We tilt a wheelchair seat with a flat-lying actuator on each side, and need the crank that turns its pull into lift. Four a year.

From the pivot, the seat's pin is 190 mm away. The actuator's pin is 90 mm away, 135° further round on the underside. The seat's arm moves from 20° to 86° above horizontal.

The pivot takes a bush of 18 mm outside diameter, the two pins bushes of 14; all are 12 long with 1 mm flanges. The seat's lug, 18 mm thick, stands beside the crank against the end of its bush. The actuator ends in a fork with a 12.2 mm gap, closed 23 mm behind its pin. The closed end is 18 mm wide, and the 20 mm rod begins 28 mm behind the pin. The fork turns against the crank as the seat tilts and must not touch it. Peak pull is 3 kN. Dry surroundings, slow motion.

The actuator's pull lies in the crank's own plane and the seat's load only 15 mm beside it, so a flat plate is enough: 10 mm 6061-T6, laser-cut, with the three bores reamed for pressed bushes. The 12 mm bushes then fill the fork's gap with 0.2 to spare.

At worst the pull stands square to the short arm, 3 kN × 90 mm = 270 N m at the pivot. The boss there has a radius of 25. Across its 18 mm bore the stress is about 68 MPa, well below yield.

The pull is square when the short arm hangs straight down and the long one leans at 45°. The seat's upright load is then 270 N m / (190 mm × cos 45°) = 2.0 kN. Acting 15 mm beside the plate's middle, it twists the long arm with 21 N m and bends it flatwise with as much. Where the arm is 32 mm wide, that is about 25 MPa in twist and 40 MPa in bending. The boss also has 32 mm of metal across its bore, so the bending there comes to 68 + 40 = 108 MPa, or about 116 MPa with the twist. That is about half the 240 MPa at which 6061-T6 yields, so the plate bears it.

The arms taper to ends of radius 16. A hollow of radius 66 joins them on the inside of the angle, so there is no sharp corner at the boss.

The fork's closed end would strike the short arm as it turns. A round notch of radius 13, centred 22 mm back from the pin and 25 beside the arm's line, gives it room. About 30 mm of arm remain there, at 44 MPa.

CAD program (CadQuery, mm):

```python
"""Bell crank."""

import math
import cadquery as cq

CRANK_LONG = 190
CRANK_SHORT = 90
CRANK_BEND = 135
CRANK_T = 10
SEAT_BUSH, CRANK_BUSH = (12, 14, 12, 20, 1), (16, 18, 12, 24, 1)
CRANK_NOTCH = (22, 25, 13)
HUB_R, END_R, HOLLOW_R = 25, 16, 66


def polar(radius, angle, centre=(0, 0)):
    return (
        centre[0] + radius * math.cos(math.radians(angle)),
        centre[1] + radius * math.sin(math.radians(angle)),
    )


def make_bell_crank():
    """The long arm lies along x; the short one is notched for the actuator's fork."""
    short, (along, beside, r) = polar(CRANK_SHORT, -CRANK_BEND), CRANK_NOTCH
    long = (CRANK_LONG, 0)
    hollow = polar(100, -CRANK_BEND / 2)

    # Directions square to the arms' straight edges
    long_outer = math.degrees(math.acos((HUB_R - END_R) / CRANK_LONG))
    short_outer = -CRANK_BEND - math.degrees(math.acos((HUB_R - END_R) / CRANK_SHORT))
    short_inner = math.degrees(
        math.atan2(hollow[1] - short[1], hollow[0] - short[0])
        - math.acos((END_R + HOLLOW_R) / math.dist(short, hollow))
    )
    long_inner = math.degrees(
        math.atan2(hollow[1] - long[1], hollow[0] - long[0])
        + math.acos((END_R + HOLLOW_R) / math.dist(long, hollow))
    )

    crank = (
        cq.Workplane("XY")
        .moveTo(*polar(END_R, long_outer, long))
        .lineTo(*polar(HUB_R, long_outer))
        .tangentArcPoint(polar(HUB_R, short_outer), relative=False)
        .lineTo(*polar(END_R, short_outer, short))
        .tangentArcPoint(polar(END_R, short_inner, short), relative=False)
        .lineTo(*polar(-HOLLOW_R, short_inner, hollow))
        .tangentArcPoint(polar(-HOLLOW_R, long_inner, hollow), relative=False)
        .lineTo(*polar(END_R, long_inner, long))
        .tangentArcPoint(polar(END_R, long_outer, long), relative=False)
        .close()
        .extrude(CRANK_T / 2, both=True)
    )
    notch = (
        cq.Workplane("XY")
        .transformed(rotate=(0, 0, -CRANK_BEND))
        .moveTo(CRANK_SHORT - along, beside)
        .circle(r)
        .extrude(CRANK_T, both=True)
    )
    return (
        crank.cut(notch)
        .faces(">Z")
        .workplane(origin=(0, 0, 0))
        .pushPoints([(0, 0)])
        .hole(CRANK_BUSH[1])
        .pushPoints([long, short])
        .hole(SEAT_BUSH[1])
    )


result = make_bell_crank()
```
